The plate holds a board camera upright in the nose of a racing quadcopter.

- Datum: lens axis, x right, z up.
- It stands between a board whose top is at z -19.5 and a roof whose underside is at z 19.5. Both have slots for 1.5 mm sheet at x ±10.3, each for a 10 mm tab.
- A deck surrounds it at z -6.5 to -5, with an opening 40.8 mm wide.
- Camera: 32 mm square board, M2 screws on any square from 24 to 28 mm, lens holder 16 mm square.
- Load: a camera of about 20 g, at five times its weight in a landing.
- No rattle is allowed, since it shows in the picture.
- 3,000 a year; the shop routes sheet and has no carbon.

The load is only 0.02 x 9.81 x 5 = 1 N, so the fit matters more than strength. I rout the plate from 1.5 mm phenolic laminate, 35 mm wide, which covers the camera board and passes the deck's opening with 2.9 mm a side.

Two tabs at each end locate it without screws. It is 39.1 mm tall between shoulders in a 39 mm gap, so the roof springs down on it and takes out the play.

Four diagonal slots, 2.5 mm wide, take M2 screws on any square from 24 to 28 mm. Fixed holes would suit one camera only. The lens holder passes an 18 mm square window with 1 mm all round. A lobe on each side widens the opening to 26.4 mm, and leaves strips of 4.3 mm. Outside the screw slots 2.2 mm is left, and beside the tabs' outer reliefs only 0.6 mm of shoulder.

The model, in build123d:

```python
"""Camera plate, drawn flat about the lens axis: y here is the brief's z, and the thickness runs along z."""

import math
from build123d import *

PLATE_T = 1.5
ARM_T = 3
PINCH = 0.1  # the plate is so much taller than its gap: the roof's screws spring the roof down on its shoulders
TAB_RELIEF_R, TAB_RELIEF_ANGLE, TAB_LEAD_IN = 0.85, 20, 0.3
FOOT_H = 8
SHORT_L, REAR_POST_L = 10, 24.5
BOARD_TOP = FOOT_H
ARM_TOP = BOARD_TOP + ARM_T
DECK_Z = ARM_TOP + SHORT_L
DECK_TOP = DECK_Z + PLATE_T
ROOF_Z = DECK_TOP + REAR_POST_L
FRONT_POST_L = ROOF_Z - BOARD_TOP
CAMERA_W = 35
CAMERA_H = FRONT_POST_L + PINCH
CAMERA_TAB, CAMERA_TAB_X = 10, 10.3
LENS_WINDOW, LENS_WINDOW_R = 18, 1.5
LENS_LOBES = (26.4, 6.4)
CAMERA_BOLT_SPAN, CAMERA_SLOT_W = (24, 28), 2.5  # M2 on the 28 square of a 32 mm board camera, down to 24


def polar(radius, angle):
    return radius * math.cos(math.radians(angle)), radius * math.sin(math.radians(angle))


def tabbed(width, height, tab, upper, lower):
    """An upright plate's blank, with tabs at upper and lower along x: chamfered at their tips, relieved at their roots."""
    aside, above = polar(TAB_RELIEF_R, TAB_RELIEF_ANGLE)
    with BuildSketch() as blank:
        Rectangle(width, height)
        for way, places in ((1, upper), (-1, lower)):
            with Locations([(x, way * (height + PLATE_T) / 2) for x in places]):
                Rectangle(tab, PLATE_T)
            with Locations([(x, way * (height / 2 + above)) for x in places]), GridLocations(tab + 2 * aside, 0, 2, 1):
                Circle(TAB_RELIEF_R, mode=Mode.SUBTRACT)
        rows = blank.vertices().group_by(Axis.Y)
        chamfer(rows[0] + rows[-1], TAB_LEAD_IN)
    return blank.sketch


tabs = (-CAMERA_TAB_X, CAMERA_TAB_X)
near, far = (span / math.sqrt(2) for span in CAMERA_BOLT_SPAN)
with BuildPart() as plate:
    with BuildSketch():
        add(tabbed(CAMERA_W, CAMERA_H, CAMERA_TAB, upper=tabs, lower=tabs))
        RectangleRounded(LENS_WINDOW, LENS_WINDOW, LENS_WINDOW_R, mode=Mode.SUBTRACT)
        SlotOverall(*LENS_LOBES, mode=Mode.SUBTRACT)
        with PolarLocations((near + far) / 2, 4, start_angle=45):
            SlotCenterToCenter(far - near, CAMERA_SLOT_W, mode=Mode.SUBTRACT)
    extrude(amount=PLATE_T)

result = plate.part
```
